Four posts carry the upper frame of a tabletop spin coater: a drive plate with the bowl, spindle and motor on it.

Heights are from the base plate's top face, on the post's axis.
- Base plate: 6 mm thick, with a 9 mm hole on the axis.
- Drive plate: 10 mm thick, underside at 187 mm, also with a 9 mm hole on the axis. It must lie parallel to the base.
- Side wall: an upright plastic sheet, 3 mm thick. Its inner face is 10 mm outward from the axis. The post holds it at heights of 33 and 153 mm, where the sheet has 4.5 mm holes.

The whole machine weighs about 50 kg; assume that one post may have to bear all of it. The place is dry and at room temperature. We build 50 machines a year, so we need 200 posts.

The side wall lies 10 mm from the axis and needs a flat face to rest on, so the post is a 20 mm square bar of 6061-T6. It is sawn, then faced on the lathe to 187 mm. All four must be equally long, or the drive plate would be twisted when it is screwed down.

Each end has an M8 thread 18 mm deep. A 20 mm screw through the base enters 14 mm, and a 25 mm screw through the drive plate enters 15 mm. Two M4 holes, 10 mm deep, take the wall's screws. The M8 drillings stop 21 mm from the ends, so they don't meet the cross holes.

Strength doesn't decide the size: 50 × 9.81 = 490 N on the 350 mm² left round an M8 hole is 1.4 MPa.

The model, in OpenSCAD:

```openscad
// Post.

$fn = 96;

PITCH = [[3, 0.5], [4, 0.7], [5, 0.8], [6, 1], [8, 1.25], [12, 1.75]];  // ISO 261, coarse
FOOT_H = 12;
BASE_T = 6;
BASE_Z = FOOT_H + BASE_T;
PLATE_Z = 205;
INNER_H = PLATE_Z - BASE_Z - 1;
POST = 20;
INNER_SCREW_Z = [for (z = [-60, 60]) BASE_Z + INNER_H / 2 + z];
length = PLATE_Z - BASE_Z;
eps = 0.01;

// A hole down from the origin.
module drill(d, depth) {
    translate([0, 0, -depth])
        cylinder(d = d, h = depth + eps);
}

function tap_drill(d) = round((d - lookup(d, PITCH) + 0.01) * 10) / 10;

// A tapped hole; its drill goes two pitches further.
module tap(d, depth) {
    drill(d, depth);
    drill(tap_drill(d), depth + ceil(2 * lookup(d, PITCH)));
}

difference() {
    translate([-POST / 2, -POST / 2, 0])
        cube([POST, POST, length]);

    rotate([180, 0, 0])
        tap(8, 18);
    translate([0, 0, length])
        tap(8, 18);

    for (z = INNER_SCREW_Z)
        translate([POST / 2, 0, z - BASE_Z])
            rotate([0, 90, 0])
                tap(4, 10);
}
```
